Sixty small rollers a year are needed for the mecanum wheels of one indoor robot. They are all that touches the floor, so they must grip hard, dry surfaces and run quietly at 1.5 m/s.

Each is fixed on a brass tube, 8 mm outside and 39.4 mm long, which turns on its own axle; its bore and ends run in lithium grease. The tube's ends run against steel rings 10 mm across, 40 mm apart; your part must not rub on them.

Fifteen rollers sit round each wheel, 24° apart. Their axes pass 66.7 mm from the wheel's axle, at 45° to it. Seen along the axle, the rollers must together form a circle of 152.4 mm, so that the robot doesn't bounce. One roller carries up to 196 N, and up to 58 N along its axis. The workshop machines its own tools.

Grip and quiet running call for rubber. Nitrile rubber of 70 Shore A also resists being squashed flat under 196 N. It is cured directly onto the primed tube, so the bond takes the 58 N thrust and no separate fastening is needed.

Natural rubber would grip too, but it doesn't suit the grease: lithium grease is usually made with mineral oil, which swells natural rubber and weakens it, and the greased ends of the tube are only 0.3 mm away. Nitrile rubber withstands that oil.

The wheel's circle sets the middle diameter: 152.4 − 2 × 66.7 = 19 mm. A plain cylinder at 45° would stand outside that circle toward its ends, so the roller is a barrel that falls to 16.4 mm there. Each barrel covers about 22° of its 24° share. In the gaps the wheel sinks only about 0.01 mm.

It is 38.8 mm long, 0.3 mm short of the tube at each end, so brass and not rubber meets the steel rings. The rubber is 5.5 mm thick in the middle and 4.2 mm at the ends.

The barrel is widest at its middle, so a simple two-part mould opens there and releases both halves without added draft. For 60 pieces the workshop can turn that mould itself.

The part in build123d (millimetres):

```python
"""Roller, of nitrile rubber, 70 Shore A: it withstands the oil in the tube's grease."""

import math
from build123d import *

WHEEL_D = 152.4
ROLLER_D = 19
ROLLER_L = 38.8
ROLLER_ANGLE = 45
TUBE_D = 8
ROLLER_R = (WHEEL_D - ROLLER_D) / 2  # from the axle to a roller's middle
SIN = math.sin(math.radians(ROLLER_ANGLE))


def roller_end_radius():
    """The barrel is so curved that the rollers' outline, seen along the axle, is the wheel's circle."""
    low, high = 0, math.pi / 4
    for _ in range(30):
        turn = (low + high) / 2
        depth = WHEEL_D / 2 - ROLLER_R / math.cos(turn)
        low, high = (turn, high) if ROLLER_R * math.tan(turn) / SIN + depth * math.sin(turn) * SIN < ROLLER_L / 2 else (low, turn)
    return round(depth * math.sqrt(1 - (math.sin(turn) * SIN) ** 2), 1)


end = roller_end_radius()
with BuildPart() as roller:
    with BuildSketch(Plane.XZ):
        with BuildLine():
            Polyline((end, -ROLLER_L / 2), (TUBE_D / 2, -ROLLER_L / 2), (TUBE_D / 2, ROLLER_L / 2), (end, ROLLER_L / 2))
            ThreePointArc((end, ROLLER_L / 2), (ROLLER_D / 2, 0), (end, -ROLLER_L / 2))
        make_face()
    revolve(axis=Axis.Z)

result = roller.part
```
